A bulkhead ties a robot's insides to its tube, 129 mm in bore. Datum: the tube's axis; angles run from the top toward the front.

- Tube: countersunk M3 screws in one plane at 88, 50, 15, -15 and -38°.
- Deck: top 13.3 mm below the axis; M3 screws from below, 47 mm to front and rear.
- Motor: 40 mm can, 41.5 mm out at -70°. Steady its rear end, 0.5 mm inboard of the screw plane. A 22 mm encoder and leads continue inboard.
- Sensor module, facing 60°: foot 4 mm outboard of the screw plane. 3 mm press pin 54 mm out, 19.8 mm upward; M3 screws 54 mm out, 19.8 mm downward, and 29.5 mm out, 22.5 mm each way.
- Heat bar: M3 screw 53.5 mm forward, 17.8 mm up.
- It slides past nut plates 18 mm wide reaching in to 59.9 mm at 0 and 109°, one 20 mm wide reaching 58.4 mm at -111°, and a 4 mm pin reaching 58.3 mm at -90°.
- Leads pass through. Landing: 700 N. Five yearly.

So many faces in fixed relation call for one milled piece. I use 8 mm 6061 plate, thick enough for radial M3 threads in its edge. Five screws share the 700 N, 140 N each.

The body is a ring from 52.5 to 64.4 mm radius, cut off flat on the deck. Its 0.1 mm gap to the bore lets it slide. Notches 21 mm wide, with floors at 57.5 mm, pass the plates, and a 4.1 mm slot right through passes the pin.

The motor's end sits in a cup of 40.8 mm bore, 5 mm deep. The can enters by 4.5 mm with 0.4 mm all round, so it is steadied but not clamped, and a 0.8 mm chamfer guides it in. Behind it, a 33 mm eye passes the encoder, and a 16 mm slot the leads.

An 8 mm strut crosses the opening and carries the module's two inner screws. The rest stays open for cables. The guide pin's hole is 2.98 mm, for a press fit.

CAD program (build123d, mm):

```python
"""Left frame.

x runs forward, y up and z outboard along the tube's axis; z = 0 is the inboard face, 4 mm inboard of the screw plane.
"""

from math import atan2, cos, degrees, radians, sin
from build123d import *

SIDES = LEFT, RIGHT = -1, 1
CLEARANCE = {2: 2.4, 2.5: 2.9, 3: 3.4, 4: 4.5, 5: 5.5, 6: 6.6, 8: 9}
PITCH = {2: 0.4, 2.5: 0.45, 3: 0.5, 4: 0.7, 5: 0.8, 6: 1, 8: 1.25}
CSK = 2.24  # ISO 10642 head diameter over the thread's
HULL_R = 66.5
HULL_WALL = 2
BORE_R = HULL_R - HULL_WALL  # bored from a thicker tube and honed through to H8
FRAME_SCREW_R = HULL_R - 0.1
FRAME_X, FRAME_SCREW_ANGLES = 58.5, (88, 50, 15, -15, -38)
KEY_ANGLE = -90
KEY_PIN = (4, 8)
KEY_SLOT_W = 4.1
PIN_PRESS = 0.02  # a through hole that alone holds an ISO 2338 m6 pin is reamed this much under
WINDOW_ANGLE = 60
SWITCH_ANGLE = 109
MOTOR_R, MOTOR_ANGLE = 41.5, -70
MOTOR_D = 40
SMALL_LEAD = 0.3
FRAME_T, FRAME_R, FRAME_RING_R, FRAME_SILL_Z, FRAME_STRUT, FRAME_CORNER = 8, BORE_R - 0.1, 52.5, -8, (25, 33), 3.5
FRAME_NOTCH, FRAME_CUP, FRAME_EYE_D, FRAME_CUP_WALL, FRAME_LEAD_SLOT = (21, 57.5), (40.8, 5), 33, 3.5, 16
NOTCH_ANGLES, CUP_LEAD, KEY_SLOT_R, KEY_SLOT_CORNER = (0, -SWITCH_ANGLE, SWITCH_ANGLE), 0.8, 57.2, 1.6
DECK_Z = -13.3
DECK_T = 2
DECK_SCREW_Y = 47
TRAY_T = 1.2
PCB_T = 1.6
DECK_POST = 6
MAIN_BOARD_Z = DECK_Z - DECK_T + DECK_POST
PC104_GAP = 15.24
STACK_Z = [MAIN_BOARD_Z + level * (PCB_T + PC104_GAP) for level in range(4)]
CARD_STOP = (38, 29)
PROCESSOR = (0, -8, 36, 36, 8)
HEAT_PAD_SET = 0.7
BRIDGE_T = 4
BRIDGE_BAR = (2 * FRAME_X - FRAME_T, 12, 8)
BRIDGE_SCREW_Y = -53.5
BRIDGE_TOP_Z = STACK_Z[1] + PCB_T + PROCESSOR[4] + HEAT_PAD_SET + BRIDGE_T
CARRIER_PIN = (19.8, 54)
CARRIER_SCREWS = [(-19.8, 54), (-22.5, 29.5), (22.5, 29.5)]
GUIDE_PIN = (3, 10)
GUIDE_PIN_HOLE = GUIDE_PIN[0] - PIN_PRESS


def polar(angle, r, side=RIGHT):
    """A point of the hull's section, seen from that end."""
    return -side * r * sin(radians(angle)), r * cos(radians(angle))


def heading(a, b):
    return degrees(atan2(b[1] - a[1], b[0] - a[0]))


def spoke(angle, r, z, side):
    """On the rim of a disc that lies across the hull; z points outward."""
    out = polar(angle, 1, side)
    return Location(Plane((out[0] * r, out[1] * r, z), x_dir=(0, 0, 1), z_dir=(*out, 0)))


def bay_point(y, z, side):
    """A point of a sensor bay in the hull's section."""
    up, along = polar(WINDOW_ANGLE, z, side), polar(WINDOW_ANGLE - 90, y, side)
    return up[0] + along[0], up[1] + along[1]


def turned(*profile):
    """A revolve about z of a closed outline of (r, z)."""
    with BuildPart(mode=Mode.PRIVATE) as part:
        with BuildSketch(Plane.XZ):
            Polygon(*profile, align=None)
        revolve(axis=Axis.Z)
    return part.part


def blind_hole(d, depth, drill=None, drill_depth=None):
    """What a drill with a 118 degree point takes out below z = 0; a tapped hole has its thread over the pilot."""
    drill, drill_depth = drill or d, drill_depth or depth
    pilot = [(drill / 2, -depth), (drill / 2, -drill_depth)] if drill < d else []
    return turned((0, 1), (d / 2, 1), (d / 2, -depth), *pilot, (0, -drill_depth - 0.3 * drill))


def tap_depths(d, reach):
    """Thread and pilot depth for a screw that goes in by reach."""
    thread = round(reach + 1.6 * PITCH[d] + 0.05, 1)
    return thread, round(thread + 1.6 * PITCH[d] + 0.05, 1)


def tapped_hole(d, reach):
    thread, pilot = tap_depths(d, reach)
    return blind_hole(d, thread, round(d - PITCH[d], 2), pilot)


def countersink(d, hole, depth):
    """The seat of an ISO 10642 head whose top lies at z = 0."""
    top = CSK * d / 2
    return turned((0, 1), (top + 1, 1), (hole / 2, hole / 2 - top), (hole / 2, -depth), (0, -depth))


def lead_in(d, size=SMALL_LEAD):
    """The chamfer at a bore's mouth on z = 0."""
    return turned((0, 0), (d / 2 + size, 0), (d / 2 - size, -2 * size), (0, -2 * size))


FRAME_SCREW_REACH = 8 - (FRAME_SCREW_R - FRAME_R)
DECK_SCREW_REACH = 8 - DECK_T - TRAY_T


def frame_openings(side):
    motor = polar(MOTOR_ANGLE, MOTOR_R, side)
    with BuildSketch(mode=Mode.PRIVATE) as openings:
        Circle(FRAME_RING_R)
        with Locations((0, FRAME_SILL_Z)):
            Rectangle(200, 100, align=(Align.CENTER, Align.MAX), mode=Mode.SUBTRACT)
        with Locations(bay_point(0, sum(FRAME_STRUT) / 2, side)):
            Rectangle(200, FRAME_STRUT[1] - FRAME_STRUT[0], rotation=side * WINDOW_ANGLE, mode=Mode.SUBTRACT)
        with Locations(motor):
            Circle(FRAME_CUP[0] / 2 + FRAME_CUP_WALL, mode=Mode.SUBTRACT)
            with Locations((side * MOTOR_D / 2, -MOTOR_D / 2)):
                Rectangle(MOTOR_D, MOTOR_D, mode=Mode.SUBTRACT)
        fillet(openings.vertices(), FRAME_CORNER)
        with Locations(Location(motor, heading(motor, (0, 0)))):
            Circle(FRAME_EYE_D / 2)
            Rectangle(MOTOR_D * 0.75, FRAME_LEAD_SLOT, align=(Align.MIN, Align.CENTER))
    return openings.sketch


def frame_notch(angle):
    width, floor = FRAME_NOTCH
    with BuildSketch(mode=Mode.PRIVATE) as notch:
        with Locations(Location(polar(angle, floor), angle)):
            RectangleRounded(width, 20, FRAME_CORNER, align=(Align.CENTER, Align.MIN))
    return notch.sketch


def frame_outline(notches=NOTCH_ANGLES):
    """Its notches pass the nut plates of antennas, switch and tail."""
    with BuildSketch(mode=Mode.PRIVATE) as outline:
        Circle(FRAME_R)
        with Locations((0, DECK_Z)):
            Rectangle(200, 100, align=(Align.CENTER, Align.MAX), mode=Mode.SUBTRACT)
        add([frame_notch(angle) for angle in notches], mode=Mode.SUBTRACT)
    return outline.sketch


def frame_holes(side):
    return [bay_point(y, z, side) for y, z in CARRIER_SCREWS + [CARD_STOP] * (side == RIGHT)]


def bridge_screw(side):
    return side * BRIDGE_SCREW_Y, BRIDGE_TOP_Z - BRIDGE_BAR[2] / 2


def key_slot(side):
    """Its outline and depth: the left frame passes the hull's pin, and the right one stops on it."""
    with BuildSketch(mode=Mode.PRIVATE) as slot:
        with Locations(Location(polar(KEY_ANGLE, HULL_R, side), side * KEY_ANGLE)):
            RectangleRounded(KEY_SLOT_W, 2 * (HULL_R - KEY_SLOT_R), KEY_SLOT_CORNER)
    return slot.sketch, FRAME_T if side == LEFT else (FRAME_T + KEY_PIN[0]) / 2


side = LEFT

slot, slot_depth = key_slot(side)
with BuildPart() as frame:
    extrude(frame_outline(), amount=FRAME_T, dir=(0, 0, 1))
    extrude(frame_openings(side), amount=FRAME_T, dir=(0, 0, 1), mode=Mode.SUBTRACT)
    extrude(slot, amount=slot_depth, dir=(0, 0, 1), mode=Mode.SUBTRACT)
    with Locations((*polar(MOTOR_ANGLE, MOTOR_R, side), FRAME_T)):
        Hole(FRAME_CUP[0] / 2, FRAME_CUP[1])
        add(lead_in(FRAME_CUP[0], CUP_LEAD), mode=Mode.SUBTRACT)
    with Locations(*frame_holes(side)):
        Hole(1.5)
    with Locations(bay_point(*CARRIER_PIN, side)):
        Hole(GUIDE_PIN_HOLE / 2)
    with Locations((*bridge_screw(side), FRAME_T)):
        add(countersink(3, CLEARANCE[3], FRAME_T), mode=Mode.SUBTRACT)
    with Locations(*[spoke(a, FRAME_R, FRAME_T / 2, side) for a in FRAME_SCREW_ANGLES]):
        add(tapped_hole(3, FRAME_SCREW_REACH), mode=Mode.SUBTRACT)
    with Locations(*[Location((way * DECK_SCREW_Y, DECK_Z, FRAME_T / 2), (90, 0, 0)) for way in SIDES]):
        add(tapped_hole(3, DECK_SCREW_REACH), mode=Mode.SUBTRACT)

result = frame.part
```
